A motor's rear ball bearing has to slide along its seat as the aluminium housing grows, yet must not rattle. The part asked for lines that seat.
- Housing: aluminium boss bored 32 mm JS6, 11.1 mm deep to a shoulder, with a 0.4 mm chamfer at its mouth. The boss is 36.5 mm outside and joins a web near the mouth.
- Bearing: outer ring 28 mm (0 to −0.009), 8 mm wide, lying from 1.6 to 9.6 mm above the shoulder.
- A spring washer of 27.6 mm diameter lies under the bearing and pushes it with 110 N.
- Radial load 63 N; temperature from 20 to 90 °C.
- The part must stay fixed in the housing when hot, and the bearing must slide when cold.
- Quantity: 20,000 a year.

Sliding steel on bare aluminium would wear the seat, and the play would grow by about 28 × 11e-6 × 70 = 0.022 mm when hot. A C45 steel ring avoids the wear and expands as the bearing does, but its bore also opens as the press fit eases, so about half of that growth remains.

Outside it is 32.05 mm, a 0.05 mm press fit. Heat takes 32 × 11e-6 × 70 = 0.025 mm of that. With both diameters held to grade 6, about 0.009 mm is left in the worst case, so it stays tight.

The bore is made 28.04 mm because pressing closes it. I estimate half the interference, 0.025 mm, which leaves about 0.015 to 0.02 mm of play at nominal sizes and almost none at the tightest; this is to be tested in the real boss. When hot, the press fit has lost 0.025 mm and the bore opens by half of that, so the play grows by about 0.012 mm, to about 0.03 mm at nominal sizes. At 10.5 mm long the ring covers washer and bearing and stays 0.6 mm below the mouth. It is turned and bored from tube in one chucking, so inside and outside run true. Chamfers of 0.4 mm at all four edges lead ring and bearing in.

CAD program (CadQuery, mm):

```python
"""Bearing sleeve."""

import cadquery as cq

LEAD_IN = 0.4  # chamfer of all four edges
REAR_OD = 28
SLEEVE_OD, SLEEVE_L, SLEEVE_PRESS, SLEEVE_PLAY = 32, 10.5, 0.05, 0.04  # steel seat of the rear bearing; pressing it in takes 0.025 of the play

od = SLEEVE_OD + SLEEVE_PRESS
bore_d = REAR_OD + SLEEVE_PLAY

result = (
    cq.Workplane("XY")
    .circle(od / 2)
    .circle(bore_d / 2)
    .extrude(SLEEVE_L)
    .edges("%CIRCLE")
    .chamfer(LEAD_IN)
)
```
